Floor and side walls of a hi-fi amplifier, carrying everything in it. Datum (mm): x from the centreline, y from the front panel's face, z from the floor's underside.

Front panel (y 10, tapped) and rear panel (y 358.8): M3 at x ±208.5, z 34/68; front also x ±100, rear x −110/6/120, z 8.5. Cover: meets the walls at x ±217, M3 at y 40/165/330, z 20; its right side has 33 upright slots, 46 × 4, centred at z 50 and every 7 from y 66 to 290. Feet: M4, x ±163, y 45/325. Transformer, 2.5 kg: M6 bolt, x −138, y 105, head 4 high, nothing below z 0. Two heat sinks, 53 W each, air from below: M4, x 156, y 82/152/204/274; fins x 160–210, y 60.5–295.5. Boards at z 12, M3: x −57/42, y 70/178/286; x −93/99, y 303/344; x −26/38, y 333; x −199/−121, y 221/289. M4 earth stud: x −195, y 325. Total load 170 N, indoors, 3,000 a year.

One folded sheet can hold every neighbour in position and carry the earth stud. I use 1.2 mm DC01 steel, turret punched, folded and zinc plated, which leaves the surface conducting.

The side walls rise 79 mm. Flanges 13 mm high stiffen the floor's front and rear edges, and 13 mm tabs on the walls take the upper panel screws. The floor is notched at its corners so that the folds don't collide.

Screws from the rear panel and cover need threads, but 1.2 mm holds little over two turns of M3. Drawn collars lengthen the thread to 2.3 mm. The front screws pass through plain 3.4 mm holes.

A boss raised 4 mm hides the transformer bolt's head. Under the fins I punch 33 slots, 46 × 4 mm at 7 mm pitch, and repeat them in the right wall. That opens about 60 cm² of the floor, with 3 mm webs between slots.

The part in CadQuery (millimetres):

```python
"""Tray."""

import cadquery as cq

FASCIA_T = 10
FOOT_X = 163
FOOT_Y = (45, 325)
FEET = [(s * FOOT_X, y) for y in FOOT_Y for s in (-1, 1)]
TRAY_T = 1.2
CASE_W = 434
BACK = 360
TRAY_END = BACK - TRAY_T
WALL_H, FLANGE, FLANGE_W, TAB_FOOT, CORNER = 79, 13, 400, 6, 5
M3_CLEAR, M4_CLEAR, M6_CLEAR, COLLAR_H = 3.4, 4.5, 6.6, 1.1
SCREW_IN = 8.5  # from a bend's outer face to its screws
TAB_SCREWS = [(s * (CASE_W / 2 - SCREW_IN), z) for s in (-1, 1) for z in (34, 68)]
FRONT_SCREWS = TAB_SCREWS + [(x, SCREW_IN) for x in (-100, 100)]
REAR_SCREWS = TAB_SCREWS + [(x, SCREW_IN) for x in (-110, 6, 120)]
SIDE_Y = (40, 165, 330)
SIDE_Z = 20
VENT_L, VENT_W, VENT_PITCH, VENTS, VENT_X, VENT_Z = 46, 4, 7, 33, 186, 50  # under and beside the fins
STANDOFF_HOLE = 4.2
CLINCH_HOLE = 5.4
EARTH_AT = (-195, 325)
TOROID_AT = (-138, 105)
BOSS_D = 18
BOSS_H = 4
SINK_X = 152
SINK_MID = 178
SINK_W = 120
SINK_BASE = 8
SINK_SCREW_Y = (-35, 35)
SINK_Y = [SINK_MID + s * (SINK_W / 2 + 1) for s in (-1, 1)]
SINK_SCREWS = [(SINK_X + SINK_BASE / 2, y + dy) for y in SINK_Y for dy in SINK_SCREW_Y]
VENT_Y = [SINK_MID + (i - VENTS // 2) * VENT_PITCH for i in range(VENTS)]
MAIN_SCREWS = [(x, y) for x in (-57, 42) for y in (70, SINK_MID, 286)]
INPUT_SCREWS = [(x, y) for x in (-93, 99) for y in (303, 344)] + [(-26, 333), (38, 333)]
STANDBY_SCREWS = [(x, y) for x in (-199, -121) for y in (221, 289)]
BOARD_SCREWS = MAIN_SCREWS + INPUT_SCREWS + STANDBY_SCREWS


def channel(plane, w, h, t):
    """A folded U, w x h outside, that stands on the x axis."""
    return (
        cq.Workplane(plane)
        .moveTo(-w / 2, h)
        .lineTo(-w / 2, 2 * t)
        .tangentArcPoint((2 * t, -2 * t))
        .lineTo(w / 2 - 2 * t, 0)
        .tangentArcPoint((2 * t, 2 * t))
        .lineTo(w / 2, h)
        .lineTo(w / 2 - t, h)
        .lineTo(w / 2 - t, 2 * t)
        .tangentArcPoint((-t, -t))
        .lineTo(-w / 2 + 2 * t, t)
        .tangentArcPoint((-t, t))
        .lineTo(-w / 2 + t, h)
        .close()
    )


def wall_vents():
    """Upright slots through the right side of the case."""
    return (
        cq.Workplane("YZ", origin=(CASE_W / 2, 0, 0))
        .pushPoints([(y, VENT_Z) for y in VENT_Y])
        .slot2D(VENT_L, VENT_W, 90)
        .extrude(2 * TRAY_T, both=True)
    )


t, depth, mid = TRAY_T, TRAY_END - FASCIA_T, (TRAY_END + FASCIA_T) / 2

# floor and side walls
tray = channel(cq.Plane.named("XZ", (0, mid, 0)), CASE_W, WALL_H, t).extrude(depth / 2 - CORNER, both=True)

# front and rear flanges
tray = tray.union(channel(cq.Plane.named("YZ", (0, mid, 0)), depth, FLANGE, t).extrude(FLANGE_W / 2, both=True))

# corner tabs
for s in (-1, 1):
    side = cq.Plane(origin=(s * CASE_W / 2, mid, TAB_FOOT), xDir=(0, s, 0), normal=(0, 0, 1))
    tray = tray.union(channel(side, depth, FLANGE, t).extrude(WALL_H - TAB_FOOT))

# the boss that hides the transformer bolt's head
boss = cq.Workplane(obj=cq.Solid.makeCone(BOSS_D / 2 + BOSS_H, BOSS_D / 2, BOSS_H))
tray = tray.union(boss.translate((*TOROID_AT, t))).cut(boss.translate((*TOROID_AT, 0)))

for places, d in ((BOARD_SCREWS, STANDOFF_HOLE), (FEET, CLINCH_HOLE), (SINK_SCREWS, M4_CLEAR),
                  ([EARTH_AT], 4), ([TOROID_AT], M6_CLEAR)):
    tray = tray.cut(cq.Workplane("XY").pushPoints(places).circle(d / 2).extrude(t + BOSS_H))
tray = tray.cut(
    cq.Workplane("XY").pushPoints([(VENT_X, y) for y in VENT_Y]).slot2D(VENT_L, VENT_W).extrude(t + BOSS_H)
)
tray = tray.cut(wall_vents())
tray = tray.cut(
    cq.Workplane("XZ", origin=(0, FASCIA_T, 0)).pushPoints(FRONT_SCREWS).circle(M3_CLEAR / 2).extrude(-t)
)

# drawn M3 collars, at the rear and on both sides
rear = cq.Workplane("XZ", origin=(0, TRAY_END, 0)).pushPoints(REAR_SCREWS)
tray = tray.union(rear.circle((3 + t) / 2).extrude(t + COLLAR_H))
tray = tray.cut(rear.circle(1.5).extrude(t + COLLAR_H))
for s in (-1, 1):
    wall = cq.Workplane("YZ", origin=(s * CASE_W / 2, 0, 0)).pushPoints([(y, SIDE_Z) for y in SIDE_Y])
    tray = tray.union(wall.circle((3 + t) / 2).extrude(-s * (t + COLLAR_H)))
    wall = cq.Workplane("YZ", origin=(s * CASE_W / 2, 0, 0)).pushPoints([(y, SIDE_Z) for y in SIDE_Y])
    tray = tray.cut(wall.circle(1.5).extrude(-s * (t + COLLAR_H)))

result = tray
```
